Between a robot's shoulder and elbow, 680 mm apart on parallel axes, one link carries the forearm and its leads. The shoulder gearbox has a 160 mm output, 6 mm deep in the link, with nine M12 screws on a 106 mm circle and up to 2,450 N m. The elbow gearbox has 112 mm, nine M8 on 76 mm and 1,030 N m, and its seat lies 33 mm further outward; both face the robot's middle. Each output has a 6 mm dowel, at radius 68 and 50 mm. Each is open to its oil through a 44 mm bore in the middle, and the shoulder's also through a 7 mm hole at radius 72 mm; the link must seal them. The screws' heads bear on 3 mm rings of hard steel. A 48 mm conduit must pass inside and another outside. The link holds two shoulder crash buffers (25 kN, radius 126 mm, M8) and takes the elbow's buffers (20 kN, radius 128 mm). For zeroing, it holds the elbow's M8 gauge cartridge at radius 89 mm, and has a notch for the shoulder's at radius 138.5 mm. Its weight loads the shoulder motor. Coolant splash; 800 a year.

Because the link's weight counts against the shoulder motor, it is aluminium. A hollow shape with lugs at 800 a year suits sand casting in A356, with one core and 12 mm walls, then milling from two sides.

Between the hubs it is a closed hollow section, about 140 mm wide outside at the waist, which resists twist and shelters the inner conduit. Both ends open outward as cups. Through them the conduit enters, and a key reaches the gearbox screws on hub floors 22 and 16 mm thick.

Spigot bores centre the link. A round dowel hole would fight them, so each dowel enters a slot 8 mm long and 6.05 mm wide that points at the axis. The slot sets the angle only.

One lug near the shoulder carries both buffers on milled seats. Another beside the elbow has two flanks for the forearm's buffers. Pads outside take the second conduit's clamps. The casting is painted, with its fits masked.

The part in build123d (millimetres):

```python
"""Link arm. The origin lies on the shoulder's axis (A2), in the robot's middle plane; z runs up to the elbow (A3), and -y outward."""

import math
from dataclasses import dataclass
from functools import cache
from build123d import *

LINK = 680
DRAFT = 1.5
STOCK = 3  # on cast faces that are machined
CORD, CORD_GROOVE, CORD_DEPTH = 3, 4, 2.4  # O-rings are squeezed by a fifth
THIN_CORD = 2
THIN_DEPTH = 1.6
PITCH = {3: 0.5, 4: 0.7, 5: 0.8, 6: 1, 8: 1.25, 10: 1.5, 12: 1.75, 16: 2, 20: 2.5}
CLEAR = {3: 3.4, 4: 4.5, 5: 5.5, 6: 6.6, 8: 9, 10: 11, 12: 13.5, 20: 22}
X = Vector(1, 0, 0)
Y = Vector(0, 1, 0)
Z = Vector(0, 0, 1)


def polar(r, angle):
    return r * math.cos(math.radians(angle)), r * math.sin(math.radians(angle))


def plane(origin, out, across=None):
    """The plane through origin that looks along out."""
    out = Vector(out).normalized()
    across = Vector(across or (Y if abs(out.X) > 0.7 else X))
    return Plane(Vector(origin), across - out * across.dot(out), out)


def around(centre, axis, circle, angles):
    """Points on a pitch circle about a principal axis; angles is a list, or a count for even spacing half a pitch off."""
    if isinstance(angles, int):
        angles = [(k + 0.5) * 360 / angles for k in range(angles)]
    u, v = (Y, Z) if axis.X else (X, Z) if axis.Y else (X, Y)
    return [Vector(centre) + u * a + v * b for a, b in (polar(circle / 2, angle) for angle in angles)]


def outline(corners):
    """A face on XY through corners (x, y); a third number rounds that corner, or chamfers it if negative."""
    ends, edges = [], []
    for before, corner, after in zip([corners[-1], *corners], corners, [*corners[1:], corners[0]]):
        at, size = Vector(*corner[:2]), corner[2] if len(corner) > 2 else 0
        back, on = (Vector(*before[:2]) - at).normalized(), (Vector(*after[:2]) - at).normalized()
        half = math.radians(back.get_angle(on)) / 2
        reach = size / math.tan(half) if size > 0 else -size
        crown = at + (back + on).normalized() * (size / math.sin(half) - size) if size > 0 else None
        ends.append((at + back * reach, crown, at + on * reach))
    for (start, crown, end), following in zip(ends, [*ends[1:], ends[0]]):
        if crown is not None:
            edges.append(Edge.make_three_point_arc(start, crown, end))
        elif (end - start).length > 1e-6:
            edges.append(Edge.make_line(start, end))
        if (following[0] - end).length > 1e-6:
            edges.append(Edge.make_line(end, following[0]))
    face = Face(Wire(edges))
    return face if face.normal_at().Z > 0 else -face


def oblong(x0, x1, y0, y1, r=0):
    return [(x0, y0, r), (x1, y0, r), (x1, y1, r), (x0, y1, r)]


def revolved(profile, at=Plane.XY):
    """A half section (r, z) turned about the plane's normal."""
    return Solid.revolve(Plane(at.origin, at.x_dir, -at.y_dir) * outline(profile), 360, Axis(at.origin, at.z_dir))


def inset_corners(corners, inset):
    """The same outline, moved inward."""
    points = [Vector(*corner[:2]) for corner in corners]
    sense = math.copysign(1, sum(a.cross(b).Z for a, b in zip(points, [*points[1:], points[0]])))
    moved = []
    for before, point, after, corner in zip([points[-1], *points], points, [*points[1:], points[0]], corners):
        a, b = (point - before).normalized(), (after - point).normalized()
        radius = corner[2] if len(corner) > 2 else 0
        moved.append((*tuple(point + Z.cross(a + b) * (sense * inset / (1 + a.dot(b))))[:2], radius and max(radius - math.copysign(inset, sense * a.cross(b).Z), 0.5)))
    return moved


def prism(corners, at, length, draft=0):
    """An outline drawn out from a plane, narrowing by the draft; or a face on XY, drawn out straight."""
    face = corners if isinstance(corners, Face) else outline(corners)
    if not draft:
        return Solid.extrude(at * face, at.z_dir * length)
    far = outline(inset_corners(corners, abs(length) * math.tan(math.radians(draft))))
    return Solid.make_loft([at * face.outer_wire(), at.offset(length) * far.outer_wire()], ruled=True)


def parted(corners, at, below, above, draft=DRAFT):
    """An outline drawn out to both sides of a parting plane, with draft."""
    return prism(corners, at, above, draft).fuse(prism(corners, at, -below, draft))


def sector(r0, r1, a0, a1):
    arcs = [Edge.make_three_point_arc(*(polar(r, a) for a in turn)) for r, turn in ((r1, (a0, (a0 + a1) / 2, a1)), (r0, (a1, (a0 + a1) / 2, a0)))]
    return Face(Wire([arcs[0], Edge.make_line(polar(r1, a1), polar(r0, a1)), arcs[1], Edge.make_line(polar(r0, a0), polar(r1, a0))]))


def gate_cut(r, middle, half):
    """Where a casting's gate is milled off a round wall."""
    face = sector(r - 1, r + 40, middle - half, middle + half)
    return face.fillet_2d(11, face.vertices())


def swung(corners, angle, centre=(0, 0)):
    """Corners turned about the origin, then moved to centre."""
    c, s = polar(1, angle)
    return [(centre[0] + c * x - s * y, centre[1] + s * x + c * y, *rest) for x, y, *rest in corners]


def side(y=0):
    """The side view at y: x forward, z up, looking at the link arm's side."""
    return Plane.XZ.offset(-y)


@dataclass
class Holes:
    """Holes from mouths at spots. kind: plain, tap or ream. sink: diameter and height of a counterbore above the mouth."""
    name: str
    spots: list
    out: Vector
    d: float
    depth: float
    kind: str = "plain"
    through: bool = False
    sink: tuple = ()
    pitch: float = 0

    def __post_init__(self):
        self.spots = [Vector(spot) for spot in self.spots]
        self.pitch = self.pitch or PITCH.get(self.d, 0)
        self.core = round(self.d - {"tap": self.pitch, "ream": 0.2 if self.d < 13 else 0.5, "plain": 0}[self.kind] + 0.001, 1)
        self.drilled = self.depth + (0 if self.through else {"tap": 3 * self.pitch, "ream": 1.5, "plain": 0}[self.kind])

    def cutters(self):
        r, core = self.d / 2, self.core / 2
        top = [(0, self.sink[1]), (self.sink[0] / 2, self.sink[1]), (self.sink[0] / 2, 0), (r, 0)] if self.sink else [(0, 0), (r, 0)]
        pilot = [(core, -self.depth), (core, -self.drilled)] if self.kind != "plain" else []
        end = [(0, -self.depth)] if self.through else [*pilot, (0, -self.drilled - core / math.tan(math.radians(59)))]
        return [revolved([*top, (r, -self.depth), *end], plane(spot, self.out)) for spot in self.spots]

    def threads(self):
        return [{"male": False, "d": self.d, "pitch": self.pitch, "from": spot, "to": spot - self.out * self.depth} for spot in self.spots if self.kind == "tap"]


def tapped(name, spots, out, d, depth, through=False, **more):
    return Holes(name, spots, out, d, depth, "tap", through, **more)


@dataclass
class Seat:
    """A round face, bore or spigot: all within d and outside spigot is cleared from floor up to height."""
    name: str
    floor: Vector
    out: Vector
    d: float
    height: float
    spigot: float = 0
    lead: float = 0
    fit: bool = False

    def cutters(self):
        r, inner, h, c = self.d / 2, self.spigot / 2, self.height, self.lead
        wall = [(r, h - c), (r + c, h)] if c and not inner else [(r, h)]
        boss = [(inner - c, h), (inner, h - c)] if c and inner else [(inner, h)]
        return [revolved([(inner, 0), (r, 0), *wall, *boss], plane(self.floor, self.out))]


@dataclass
class Pocket:
    """A flat, pocket or window: the outline, on the plane of its floor, is cleared up to height."""
    name: str
    at: Plane
    corners: list
    height: float

    @property
    def out(self):
        return self.at.z_dir

    def cutters(self):
        return [prism(self.corners, self.at, self.height)]


def machine(features):
    """Cuts the features from the part that is being built."""
    for feature in features:
        add(feature.cutters(), mode=Mode.SUBTRACT)


def earth_stud(*spots, out, depth=12, through=False):
    """The face round it is masked from the paint."""
    return tapped("earth screw", spots, out, 8, depth, through)


def notch(spot, out):
    """The notch that a zeroing cartridge feels."""
    return Holes("zeroing notch", [spot], out, 3, 0.6)


@dataclass(frozen=True)
class Cycloidal:
    """A two-stage reducer along z: spur wheels at 0, the case from start, its flange (screw heads at flange_to), the output face at length."""
    rated: float
    peak: float
    length: float
    start: float
    body: float
    flange: float
    flange_from: float
    flange_to: float
    rim_to: float
    case_circle: float
    case_screw: int
    output: float
    output_circle: float
    output_screw: int
    module: float
    pin_circle: float
    pin: float
    throw: float
    crank: float
    dowel_circle: float
    grams: float

    @property
    def ring_at(self):
        """The middle of the O-ring's groove round the case."""
        return (self.start + self.flange_from) / 2


BIG_GEAR = Cycloidal(1225, 2450, 80, 10, 190, 222, 28, 46, 46, 206, 8, 160, 106, 12, 1.25, 152, 6, 1.3, 30, 136, 13900)
ELBOW_GEAR = Cycloidal(412, 1030, 65, 8, 136, 160, 22, 37, 58, 148, 6, 112, 76, 8, 1, 112, 4, 0.9, 22, 100, 6300)
OUTPUT_ANGLES = [post + step for post in (30, 150, 270) for step in (-24, 0, 24)]
SPIGOT = 6  # how deep a reducer's output sits in the next link
FACE_RING = 50
OUTPUT_DOWEL, OUTPUT_DOWEL_IN, OUTPUT_DOWEL_ANGLE = (6, 16), 11, 270  # it clocks the link; so much of it stands in the reducer, between two planet wheels, where an anvil backs the carrier
DOWEL_SLOT = (8, 6.05)  # the link's slot for it, along and across the radius
VENT_AT, VENT_RING = Vector(0, 72, 0), 8  # an oil way through the big reducer's output, and the bore of its O-ring
CLAMP_SCREWS = 13


def face_groove(face, out):
    """For the O-ring between a reducer's output and the next link, inside the screws."""
    return Seat("O-ring groove", face - out * CORD_DEPTH, out, FACE_RING + CORD + CORD_GROOVE, CORD_DEPTH, spigot=FACE_RING + CORD - CORD_GROOVE)


def dowel_slot(gear, face, out):
    """A link's slot for that dowel. It points at the axis: its flanks clock the link, and the spigot alone centres it."""
    spot, = around(face, out, gear.dowel_circle, [OUTPUT_DOWEL_ANGLE])
    (long, wide), depth = (size / 2 for size in DOWEL_SLOT), OUTPUT_DOWEL[1] - OUTPUT_DOWEL_IN + 1
    return Pocket("dowel slot", plane(spot - out * depth, out, spot - face), oblong(-long, long, -wide, wide, wide), depth)


def vent_recess(spot, out):
    return Seat("O-ring recess", spot - out * THIN_DEPTH, out, VENT_RING + 2 * THIN_CORD, THIN_DEPTH)


def clamp_spots(foot, across):
    return [Vector(foot) + across * way * CLAMP_SCREWS for way in (1, -1)]


HEAD_FACE = -67
A2_OUTPUT_Y = -91
A2_BUFFER_R = 126
A2_BUFFER_Y = -83
A2_BUFFER_LEAN, A2_BUFFER_BACK = 21, 26  # each lies along its circle at this angle from the link arm; its seat is so far behind that place
BUFFER = 12
A2_ZERO_Y = -77
A2_ZERO_FLAT = 138.5
LINK_R, LINK_WAIST, LINK_WALL = (93, 81.5), 3400, 12
LINK_INNER, LINK_PARTING, LINK_HUB_Y = -131, -141, (A2_OUTPUT_Y + SPIGOT, -118)
LINK_FLANK = [(LINK_PARTING, 0), (-165, 0.7), (-188, 1.8), (-208, 3.8), (-226, 7.8), (-243, 13.5), (-280, 28)]  # y, and how far the flanks stand in there
LINK_BACK = [(-152, -110), (-206, 0), (-247, 110), (-268, 205), (-274, 335), (-265, 480), (-243, 572), (-200, LINK), (-157, LINK + 95)]  # y, z of the outer face
LINK_OPENING = ((71, 152), (63, 535))  # radius about each hub, and where the opening ends
A3_OUTPUT_Y = LINK_HUB_Y[1] - SPIGOT
HUB_FLOOR = (A2_OUTPUT_Y - 22, A3_OUTPUT_Y - 16)
LINK_INNER_CLAMPS = (Vector(0, -162, 104), Vector(0, -157, LINK - 98))
LINK_OUTER_CLAMPS = (Vector(0, -277, 215), Vector(0, -272, 480))
A2_LUG = [(19, 80, 5), (19, 108, 20), (32.5, 142.5, 4)]  # half of the lug that carries the buffers of axis 2
A2_SEAT_Y = A2_BUFFER_Y - 16  # the lug is milled back to here
A3_RANGE = (-220, 64)
A3_STOP_ANGLES = (0, 45)
A3_STOP_R = (108, 148)
A3_LUG_END = -86
A3_ZERO_R, A3_ZERO_ANGLE, A3_ZERO_EAR = 89, 120, (-121, -111)  # the cartridge stands in an ear on the upper hub
A3_ZERO = side().from_local_coords(polar(A3_ZERO_R, A3_ZERO_ANGLE))
LINK_EARTHS = [Vector(44, LINK_PARTING - 2, 64), Vector(-38, LINK_PARTING - 2, LINK - 51)]  # on the floors of the two cups


def link_outline(y, inset):
    """The side view at y: both ends round, and a waist between them."""
    (r0, r1), big = LINK_R, LINK_WAIST
    z = ((r0 + big) ** 2 - (r1 + big) ** 2 + LINK ** 2) / (2 * LINK)
    centre = Vector(math.sqrt((r0 + big) ** 2 - z * z), z)
    low, high = centre.normalized() * (r0 - inset), Vector(0, LINK) + (centre - Vector(0, LINK)).normalized() * (r1 - inset)
    waist, flip = Vector(centre.X - big - inset, z), lambda p: Vector(-p.X, p.Y)
    arcs = [(flip(low), (0, inset - r0), low), (low, waist, high), (high, (0, LINK + r1 - inset), flip(high)), (flip(high), flip(waist), flip(low))]
    return side(y) * Wire([Edge.make_three_point_arc(*arc) for arc in arcs])


def link_body(wall=0):
    with BuildPart() as body:
        add(Solid.make_loft([link_outline(y, inset + wall) for y, inset in LINK_FLANK]))
        with BuildSketch(Plane.YZ):
            with BuildLine():
                back = Spline([(y + wall, z) for y, z in LINK_BACK])
                Polyline(back @ 1, (-300, LINK + 95), (-300, -110), back @ 0)
            make_face()
        extrude(amount=120, both=True, mode=Mode.SUBTRACT)
    return body.part


def link_openings():
    """The two cups that open through the slanted ends."""
    (r0, end0), (r1, end1) = LINK_OPENING
    low = [(-r0 + 2, -r0, r0 - 3), (r0 - 2, -r0, r0 - 3), (r0, 10, 200), (r0 - 16, end0, 38), (16 - r0, end0, 38), (-r0, 10, 200)]
    high = [(r1 - 2, LINK + r1, r1 - 3), (2 - r1, LINK + r1, r1 - 3), (-r1, LINK - 10, 200), (14 - r1, end1, 34), (r1 - 14, end1, 34), (r1, LINK - 10, 200)]
    return [prism(low, side(LINK_PARTING - 2), 160, DRAFT), prism(high, side(LINK_PARTING - 2), 160, DRAFT)]


@cache
def link_room():
    with BuildPart() as room:
        add(link_body(LINK_WALL))
        add(prism(oblong(-100, 100, 90, LINK - 85), side(LINK_PARTING - 2), 200), mode=Mode.INTERSECT)
        add(link_openings())
        add(revolved([(0, 0), (67, 0, 2), (67, 40), (0, 40)], plane((0, HUB_FLOOR[0] - STOCK, 0), -Y)))
        for foot in LINK_INNER_CLAMPS:
            add(prism(oblong(-28, 28, foot.Z - 14, foot.Z + 14, 6), side(LINK_PARTING), LINK_PARTING - foot.Y + STOCK, 3), mode=Mode.SUBTRACT)
    return room.part


def a3_lug():
    """Between the places of the arm's two buffers, one degree past either end of the range."""
    a, b = A3_STOP_ANGLES[0] - A3_RANGE[1] - 1, A3_STOP_ANGLES[1] - A3_RANGE[0] + 1
    r0, r1 = A3_STOP_R
    return swung([(r1, -BUFFER, 4), (r0 + 2, -BUFFER, 4)], a, (0, LINK)) + swung([(r0 + 2, BUFFER, 4), (r1, BUFFER, 4)], b, (0, LINK))


@cache
def link_outside():
    with BuildPart() as link:
        add(link_body())
        add(Solid.make_loft([link_outline(LINK_PARTING, 0), link_outline(LINK_INNER, 1.5)], ruled=True))
        for z, r, y in zip((0, LINK), LINK_R, LINK_HUB_Y):
            add(revolved([(0, 0), (r - 1.7, 0), (r - 2.7, y - LINK_INNER + STOCK), (0, y - LINK_INNER + STOCK)], plane((0, LINK_INNER, z), Y)))
        lug = [*A2_LUG, *((-x, z, r) for x, z, r in A2_LUG[::-1])]
        add(prism(lug, side(LINK_INNER), LINK_INNER - HEAD_FACE + 3, DRAFT) - prism(oblong(-40, 40, 60, 99), side(LINK_HUB_Y[0] - 1), -20, -DRAFT))
        add(prism(a3_lug(), side(LINK_INNER), LINK_INNER - A3_LUG_END, DRAFT))
        for a, b in ((-55, 8), (172, 200)):  # cam segments for the range switches
            crown = polar(110 / polar(1, (b - a) / 2)[0], (a + b) / 2)
            add(parted([polar(80, a), polar(110, a), (*crown, 106), polar(110, b), polar(80, b)], side(LINK_PARTING), 12, 2))
        add(prism(oblong(-10, 10, LINK + 70, LINK + 87, 5), side(LINK_PARTING), 22, DRAFT))
        add(parted(swung(oblong(70, A3_ZERO_R + 7.5, -8.5, 8.5, 8), A3_ZERO_ANGLE, (0, LINK)), side(LINK_PARTING), A3_ZERO_EAR[1] - LINK_PARTING, 2, 1.1))
        for foot, half in zip(LINK_OUTER_CLAMPS, (61.5, 33.5)):
            add(prism(oblong(-half, half, foot.Z - 18.5, foot.Z + 18.5, 9), side(-236), -236 - foot.Y + STOCK, 4))
    return link.part


@cache
def link_casting():
    return link_outside() - link_room()


def a2_buffer_seat(way):
    """The face that a buffer of axis 2 stands on; its x points away from the axis."""
    out, along = (side().from_local_coords(polar(1, 90 - way * angle)) for angle in (A2_BUFFER_LEAN, A2_BUFFER_LEAN + 90))
    return plane(out * A2_BUFFER_R - along * A2_BUFFER_BACK + Y * A2_BUFFER_Y, along, out)


A2_SEATS = {way: a2_buffer_seat(way) for way in (1, -1)}
LINK_ARM = dict(
    a2_rim=Seat("hub rim", Y * LINK_HUB_Y[0], Y, 2 * LINK_R[0] + 3, 2 * STOCK),
    a2_spigot=Seat("reducer spigot", Y * A2_OUTPUT_Y, Y, BIG_GEAR.output, SPIGOT, lead=1, fit=True),
    a2_groove=face_groove(Y * A2_OUTPUT_Y, Y),
    a2_dowel=dowel_slot(BIG_GEAR, Y * A2_OUTPUT_Y, Y),
    vent_ring=vent_recess(Vector(0, A2_OUTPUT_Y, VENT_AT.Y), Y),
    a2_gear=Holes("A2 screws", around(Y * A2_OUTPUT_Y, Y, BIG_GEAR.output_circle, OUTPUT_ANGLES), Y, CLEAR[12], 26, through=True),
    a3_rim=Seat("hub rim", Vector(0, LINK_HUB_Y[1], LINK), Y, 2 * LINK_R[1] - 2, 3 * STOCK),
    a3_spigot=Seat("reducer spigot", Vector(0, A3_OUTPUT_Y, LINK), Y, ELBOW_GEAR.output, SPIGOT, lead=1, fit=True),
    a3_groove=face_groove(Vector(0, A3_OUTPUT_Y, LINK), Y),
    a3_dowel=dowel_slot(ELBOW_GEAR, Vector(0, A3_OUTPUT_Y, LINK), Y),
    a3_gear=Holes("A3 screws", around((0, A3_OUTPUT_Y, LINK), Y, ELBOW_GEAR.output_circle, OUTPUT_ANGLES), Y, CLEAR[8], 20, through=True),
    a2_heads=Seat("screw face", Y * HUB_FLOOR[0], -Y, 129, 2 * STOCK, spigot=82),
    a3_heads=Seat("screw face", Vector(0, HUB_FLOOR[1], LINK), -Y, 98, 2 * STOCK, spigot=54),
    a3_zero=tapped("zeroing cartridge", [A3_ZERO + Vector(0, A3_ZERO_EAR[0], LINK)], -Y, 8, 10, through=True, sink=(18, 90)),
    **{f"clamp seat {k}": Pocket("clamp seat", plane(foot, -Y), oblong(-half, half, -high, high, 10.5), 2 * STOCK)
       for k, (foot, half, high) in enumerate(zip(LINK_INNER_CLAMPS + LINK_OUTER_CLAMPS, (36, 36, 90, 60), (22, 22, 40, 40)))},
    **{f"clamp {k}": tapped("clamp screws", clamp_spots(foot, X), -Y, 6, 13) for k, foot in enumerate(LINK_INNER_CLAMPS)},
    **{f"clamp {k + 2}": tapped("clamp screws", clamp_spots(foot, X), -Y, 6, 24, through=True) for k, foot in enumerate(LINK_OUTER_CLAMPS)},
    **{f"buffer seat {way}": Pocket("buffer seat", plane((seat.origin.X, A2_SEAT_Y, seat.origin.Z), Y, seat.x_dir), oblong(-24, 40, *sorted((0, way * 35)), 11), 35) for way, seat in A2_SEATS.items()},
    gate=Pocket("gate", side(LINK_PARTING + 1), gate_cut(LINK_R[0], -90, 24), 45),
    a2_zero_flat=Pocket("notch flat", plane(Y * A2_SEAT_Y, Y), oblong(-50, 50, -A2_ZERO_FLAT - 30, -A2_ZERO_FLAT, 11), 35),
)
LINK_JIG = dict(
    {f"buffer {way}": tapped("buffer stud", [seat.origin], seat.z_dir, 8, 12) for way, seat in A2_SEATS.items()},
    a2_zero=notch((0, A2_ZERO_Y, A2_ZERO_FLAT), Z),
    earth=earth_stud(*LINK_EARTHS, out=-Y),
)

with BuildPart() as link:
    add(link_casting())
    machine([*LINK_ARM.values(), *LINK_JIG.values()])

result = link.part
```
